Please design the plate that joins a gripper's fixed jaw to its air cylinder. When the gripper closes, the jaw is pulled forward, away from the cylinder, with 7.4 kN.

The datum is the piston rod's axis. The rod is 45 mm thick and slides through the plate. Behind lies the cylinder's front face, 192 mm in diameter but cut flat 88 mm above and below the axis, with a recess of 112 mm diameter and 13 mm depth in its middle. The rod's seal lies behind this recess and has no wiper. Six M8 screws, evenly spaced on a 156 mm circle with two of them level with the axis, come from the front, pass through plate and cylinder, and hold them together.

In front stands the jaw's foot, which reaches 55 mm to either side, 46 mm down and 52 mm up. It has four M10 threads at ±36 mm across and ±26 mm up and down, and is open only toward the plate. Hot dust settles here. We make 400 grippers a year.

The jaw's threads open only toward the plate, so its four M10 screws must come from behind. Their heads are 10 mm high and reach 52 mm from the axis, so they lie inside the cylinder's recess. The plate and jaw are joined first, then the six M8 screws hold both to the cylinder.

The pull runs from the M10 screws, 44 mm out, to the M8 screws at 78 mm. Over this 34 mm lever the plate, taken as 10 mm thick without its spigot, sees about 6 x 7,400 x 34 / (2π x 44 x 10²) = 55 MPa, and some 65 MPa between the holes. 6061-T6 yields near 275 MPa, so steel would only add weight at the tool.

The plate is a disc of 182 mm, turned from bar and drilled. That leaves 8.5 mm outside the M8 holes, and the disc stands 3 mm over the cylinder's flats. The 47 mm bore clears the rod by 1 mm all round. Through this gap alone, hot dust would get into the recess, and the rod would drag it into its guide and seal. So the bore grows to 55 mm H8, 10.5 mm deep from the front, for a metal-cased rod wiper, 45 x 55 x 7 mm and 10 mm high with its lip, pressed in with the lip forward before the jaw goes on. That still leaves 11 mm to the M10 holes. The 9 mm holes of the M8 screws alone would let the plate sit 0.5 mm off the rod's axis, and the returning rod pulls the wiper backward. So the plate also has a spigot on its back, 111.9 mm h8 in diameter and 2 mm high, which centres it in the cylinder's recess and leaves a 1.5 mm shoulder behind the wiper. The cylinder's designer is asked to hold this recess to 112 mm H8, true to the rod's guide, with a 0.5 mm chamfer at its mouth. The M10 heads then end 1 mm short of the recess's floor, and their 25 mm screws still reach 13 mm into the jaw.

The model, in OpenSCAD:

```openscad
// Gripper front. z runs forward along the piston rod's axis from the robot's tool flange,
// 255 mm behind the plate's seat on the cylinder; x points to the side and y up.

$fn = 192;
eps = 0.1;

LEAD_IN = 0.5;  // chamfer on shaft ends, shoulders and bores

HOUSING_END = 255;
FRONT_END = 265;
FRONT_D = 182;
GRIPPER_ROD = 45;
SPIGOT_D = 111.9;  // h8, centres the plate in the cylinder's recess
SPIGOT_START = HOUSING_END - 2;
WIPER_SEAT_D = 55;  // H8, for a rod wiper 45 x 55 x 7, 10 high with its lip
WIPER_SEAT_DEPTH = 10.5;

GRIPPER_SCREW_CLEARANCE = 9;  // M8
GRIPPER_SCREW_RADIUS = 78;
JAW_SCREW_CLEARANCE = 11;  // M10
JAW_SCREW_X = 36;
JAW_SCREW_Y = 26;

// Half section of the turned plate, with lead-in chamfers.
module half_section() {
    bore = GRIPPER_ROD / 2 + 1;
    seat = WIPER_SEAT_D / 2;
    seat_floor = FRONT_END - WIPER_SEAT_DEPTH;
    spigot = SPIGOT_D / 2;
    front = FRONT_D / 2;
    c = LEAD_IN;

    polygon([
        [bore + c, SPIGOT_START],
        [spigot - c, SPIGOT_START],
        [spigot, SPIGOT_START + c],
        [spigot, HOUSING_END],
        [front - c, HOUSING_END],
        [front, HOUSING_END + c],
        [front, FRONT_END - c],
        [front - c, FRONT_END],
        [seat + c, FRONT_END],
        [seat, FRONT_END - c],
        [seat, seat_floor],
        [bore + c, seat_floor],
        [bore, seat_floor - c],
        [bore, SPIGOT_START + c]
    ]);
}

module through_hole(d) {
    translate([0, 0, SPIGOT_START - eps])
        cylinder(d = d, h = FRONT_END - SPIGOT_START + 2 * eps);
}

difference() {
    rotate_extrude() half_section();

    // Gripper screws
    for (a = [0 : 60 : 300])
        rotate([0, 0, a])
            translate([GRIPPER_SCREW_RADIUS, 0, 0])
                through_hole(GRIPPER_SCREW_CLEARANCE);

    // Jaw screws
    for (x = [-JAW_SCREW_X, JAW_SCREW_X], y = [-JAW_SCREW_Y, JAW_SCREW_Y])
        translate([x, y, 0])
            through_hole(JAW_SCREW_CLEARANCE);
}
```
